This plate closes the underside of a robot's cast base, below the waist motor, its belt and the wiring. Service staff take it off to reach them.

Take the waist axis as origin, x to the side, y to the rear and z up from the bench.
- The seat faces down at z = 4.5, in a recess open to the bench. The recess outline is a band round three circles: radius 84.5 at (0, 0) and radius 9.5 at (±50, 124).
- The opening to be covered is a band round radius 74 at (0, 0) and radius 8 at (±42, 116).
- M4 threads: (±55.9, -55.9), (±76.3, 20.4) and (±30, 129).
- Nothing may touch the bench at z = 0, screw heads included.

The air is damp, and liquid gasket seals the joint. Yearly need: 1,500.

Height settles the thickness. There are 4.5 mm between seat and bench, and a button-head M4 takes 2.2. A 2 mm sheet leaves 4.5 - 2 - 2.2 = 0.3 mm under the heads, so the casting's foot alone stands on the bench.

The outline follows the recess with 0.5 mm of play all round: radius 84 at the waist and 9 at the rear corners. It overlaps the round part of the opening by 10 mm, a wide band for the liquid gasket.

Six 4.5 mm holes clear the M4 screws. The plate is mild steel, laser cut flat and then zinc plated, because it sits in damp air but out of sight. It has no bends.

The model, in build123d:

```python
"""Bottom plate."""

from math import acos, atan2, cos, degrees, dist, radians, sin
from build123d import *

CLEARANCE = {3: 3.4, 4: 4.5, 5: 5.5, 6: 6.6, 10: 11}
WAYS = {"+X": Vector(1, 0, 0), "-X": Vector(-1, 0, 0), "+Y": Vector(0, 1, 0), "-Y": Vector(0, -1, 0), "+Z": Vector(0, 0, 1), "-Z": Vector(0, 0, -1)}


def spot(face, u=0, v=0):
    """The point at (u, v) on a face."""
    xyz = [u, v]
    xyz.insert("XYZ".index(face[0][1]), face[1])
    return Vector(*xyz)


def polar(r, angle, centre=(0, 0)):
    return centre[0] + r * cos(radians(angle)), centre[1] + r * sin(radians(angle))


def wrap(circles):
    """Start, middle and end of each arc of a band drawn anticlockwise round circles; a negative radius is a hollow."""
    normals = [degrees(atan2(b[1] - a[1], b[0] - a[0]) - acos((a[2] - b[2]) / dist(a[:2], b[:2]))) for a, b in zip(circles, [*circles[1:], circles[0]])]
    arcs = []
    for k, (u, v, r) in enumerate(circles):
        sweep = (normals[k] - normals[k - 1]) % 360 - (360 if r < 0 else 0)
        arcs.append([polar(r, normals[k - 1] + sweep * part, (u, v)) for part in (0, 0.5, 1)])
    return arcs


def outline(face, circles):
    """That band as a wire on a face."""
    if len(circles) == 1:
        return Wire.make_circle(circles[0][2], Plane(spot(face, *circles[0][:2]), z_dir=WAYS[face[0]]))
    arcs = [[spot(face, *p) for p in arc] for arc in wrap(circles)]
    return Wire([edge for arc, after in zip(arcs, [*arcs[1:], arcs[0]]) for edge in (Edge.make_three_point_arc(*arc), Edge.make_line(arc[2], after[0]))])


def top_edges(solid, way):
    return solid.faces().filter_by(GeomType.PLANE).sort_by(lambda f: f.normal_at().dot(WAYS[way]))[-1].edges()


def pad(face, circles, height, taper=0, edge=0):
    """An outline raised from a face, with draft, and a radius round its top."""
    way = WAYS[face[0]]
    solid = Solid.extrude(Face(outline(face, circles)), way * height)
    if taper:
        solid = solid.draft([f for f in solid.faces() if abs(f.normal_at().dot(way)) < 0.5], Plane(spot(face), z_dir=way), taper)
    return solid.fillet(edge, top_edges(solid, face[0])).solid() if edge else solid


def rod(face, place, d, length, d_end=None):
    """A round or tapered bar that stands on a face; a negative length goes into it."""
    at = Plane(spot(face, *place), z_dir=WAYS[face[0]] * (1 if length > 0 else -1))
    return Solid.make_cone(d / 2, d_end / 2, abs(length), at) if d_end else Solid.make_cylinder(d / 2, abs(length), at)


def rods(face, places, d, length, d_end=None):
    return [rod(face, place, d, length, d_end) for place in places]


def join(*solids):
    """Adds solids to the piece that is being built."""
    add(list(solids))


def remove(*solids):
    """Takes solids from the piece that is being built."""
    add(list(solids), mode=Mode.SUBTRACT)


BOTTOM, BOTTOM_PLATE = ("-Z", 4.5), [(0, 0, 84), (50, 124, 9), (-50, 124, 9)]
BOTTOM_SCREWS = [polar(79, -135), polar(79, -45), polar(79, 15), (30, 129), (-30, 129), polar(79, 165)]
PANEL = 2

with BuildPart() as plate:
    join(pad(BOTTOM, BOTTOM_PLATE, PANEL))
    remove(*rods(BOTTOM, BOTTOM_SCREWS, CLEARANCE[4], PANEL))

result = plate.part
```
